The electronics of a flooded model submarine sit in a dry pod, and this is its tube. It must stay tight 5 m down in fresh water, and a status lamp inside has to be seen through its side.

Measure from either end. A plug enters each end: 55.8 mm across and 10 mm long, with a groove 52 mm across from 3 to 6.4 mm in, holding an O-ring with 2.5 mm cord. The plugs' flanges seat on the tube's ends, 90 mm apart. A tray 52.5 mm across slides in from one end and fills most of the length. Outside, the tube has to pass a 60.8 mm bore.

The pod is opened now and then, and the rings must survive going back in. Two tubes a year.

The lamp asks for a clear tube, and the rings ask for a true bore. Cast acrylic tube of 60 × 54 mm gives the first, but its bore can stray by a millimetre. So it is sawn, faced to 90 mm, and bored at both ends to 56 mm H9 for a depth of 11 mm.

There the ring has (56 − 52) / 2 = 2 mm for its 2.5 mm cord, a squeeze of 20 percent. A lead-in, 1.5 mm long and opening to 57.4 mm, lets the ring slide in uncut. Behind the land a 2 mm taper runs back to the 54 mm bore, which clears the tray by 0.75 mm all round.

Water at 5 m presses with 0.05 MPa. The 3 mm wall would buckle at about 1 MPa, and the 2 mm wall left at the lands sees 0.05 × 30 / 2 = 0.75 MPa. Turning does all the shaping in two set-ups.

The part in CadQuery (millimetres):

```python
"""Pod tube."""

import cadquery as cq

POD_D = 60
POD_BORE = 54
POD_L = 90
POD_LEAD_IN = (0.7, 1.5)
POD_LAND, POD_RUN_OUT = (56, 11), 2  # cast tube strays by 1 mm, so both ends are bored to H9: the O-rings are squeezed 18 to 20 per cent

land, (wide, long) = POD_LAND[0] / 2, POD_LEAD_IN
end = [(POD_D / 2, 0), (land + wide, 0), (land, long), (land, POD_LAND[1]), (POD_BORE / 2, POD_LAND[1] + POD_RUN_OUT)]

result = (
    cq.Workplane("XZ")
    .polyline(end + [(r, POD_L - z) for r, z in end[::-1]])
    .close()
    .revolve(360, (0, 0), (0, 1))
)
```
